Crews drop a 5.3 kg battery, 200 × 150 × 88 mm and up to 2 mm over or under size, onto the deck of an aircraft, and something must centre it and stop it from sliding under 2 g sideways. From the battery's centre, the deck offers M4 screws at (±85, ±55) and (16, ±68), and has a window of 152 × 110 mm that should stay open. Two 20 mm straps hold the battery down; they run over it at x = ±50 and pass through deck slots 26 mm long, from y = 74 to 80 on both sides. Foam 4 mm thick will line whatever touches the battery's sides, and a 5 mm foam mat, cut out round the screw heads, will lie under it. One is needed per aircraft, 100 a year, under a rain cover.

A flat sheet with four upturned lips does this with one cut and four folds. I take 1 mm 5052-H32, which folds over a 1 mm radius without cracking.

The lips stand 206 and 156 mm apart inside, 3 mm from the battery on each side, so the 4 mm foam is lightly squeezed and takes up the battery's scatter. They are 18 mm high. At 2 g the battery pushes with 105 N about 11 mm above the fold; on a side lip 60 mm wide that is 1,155 / 10 mm³ = 115 MPa, under the sheet's yield.

The side lips are only 60 mm wide so that they end 7 mm short of the strap slots. The rest of the base stops at y = 70, also clear of them. The end lips are 140 mm wide. A 152 × 110 mm window matches the deck's, and six 4.5 mm holes take the screws.

CAD program (build123d, mm):

```python
"""Battery tray."""

from build123d import *

CLEAR = {2: 2.4, 2.5: 2.9, 3: 3.4, 4: 4.5, 5: 5.5}
STANDING = (Align.CENTER, Align.CENTER, Align.MIN)
X, Y, Z = Vector(1, 0, 0), Vector(0, 1, 0), Vector(0, 0, 1)
SIDES = (1, -1)


def corners(x, y, centre=(0, 0)):
    return [(centre[0] + i * x, centre[1] + j * y) for i in SIDES for j in SIDES]


def outline(points, plane=Plane.XY):
    """A closed sketch through (u, v) or (u, v, corner radius)."""
    area = sum(a[0] * b[1] - a[1] * b[0] for a, b in zip(points, [*points[1:], points[0]]))
    with BuildSketch(plane) as flat:
        Polygon(*(p[:2] for p in points[:: 1 if area > 0 else -1]), align=None)
        for u, v, radius in (p for p in points if len(p) > 2):
            fillet(flat.vertices().sort_by_distance((u, v, 0))[0], radius)
    return flat.sketch


def prism(points, axis, start, end, mode=Mode.ADD):
    """Extrudes an outline of (y, z) along "x", of (x, z) along "y" or of (x, y) along "z"."""
    plane, way = {"x": (Plane.YZ.offset(start), X), "y": (Plane.XZ.offset(-start), Y), "z": (Plane.XY.offset(start), Z)}[axis]
    extrude(outline(points, plane), end - start, dir=way, mode=mode)


def block(x0, x1, y0, y1, z0, z1, radius=0, mode=Mode.ADD):
    prism([(*p, radius) if radius else p for p in ((x0, y0), (x1, y0), (x1, y1), (x0, y1))], "z", z0, z1, mode)


def bosses(points, way, d, length, mode=Mode.ADD):
    with Locations(*(Plane(p, z_dir=way).location for p in points)):
        Cylinder(d / 2, length, align=STANDING, mode=mode)


def holes(points, way, d, depth):
    bosses(points, way, d, depth, Mode.SUBTRACT)


BASE_SCREW_Y = 19
RIB_FROM = 68
TRAY_X = -35  # the battery's centre, measured from the aircraft's, as TRAY_SCREWS are
TRAY_SCREWS = corners(85, 55, (TRAY_X, 0)) + [(-BASE_SCREW_Y, s * RIB_FROM) for s in SIDES]
BATTERY = (200, 150, 88)
TRAY_T = 1
TRAY_LIP = 18
TRAY_RADIUS = 1
TRAY_END = BATTERY[1] - 10
TRAY_SIDE = 60
TRAY_ROOM = 3
TRAY_INSIDE = (BATTERY[0] + 2 * TRAY_ROOM, BATTERY[1] + 2 * TRAY_ROOM)
TRAY_WINDOW = (152, 110)

with BuildPart() as tray:
    for axis, inside, width in (("y", TRAY_INSIDE[0], TRAY_END), ("x", TRAY_INSIDE[1], TRAY_SIDE)):
        half = inside / 2
        lip = [(half + TRAY_T, 0, TRAY_RADIUS + TRAY_T), (half + TRAY_T, TRAY_LIP), (half, TRAY_LIP), (half, TRAY_T, TRAY_RADIUS)]
        prism([*lip, *((-p[0], *p[1:]) for p in reversed(lip))], axis, -width / 2, width / 2)
    block(-TRAY_WINDOW[0] / 2, TRAY_WINDOW[0] / 2, -TRAY_WINDOW[1] / 2, TRAY_WINDOW[1] / 2, 0, TRAY_T, 20, Mode.SUBTRACT)
    holes([(x - TRAY_X, y, 0) for x, y in TRAY_SCREWS], Z, CLEAR[4], TRAY_T)

result = tray.part
```
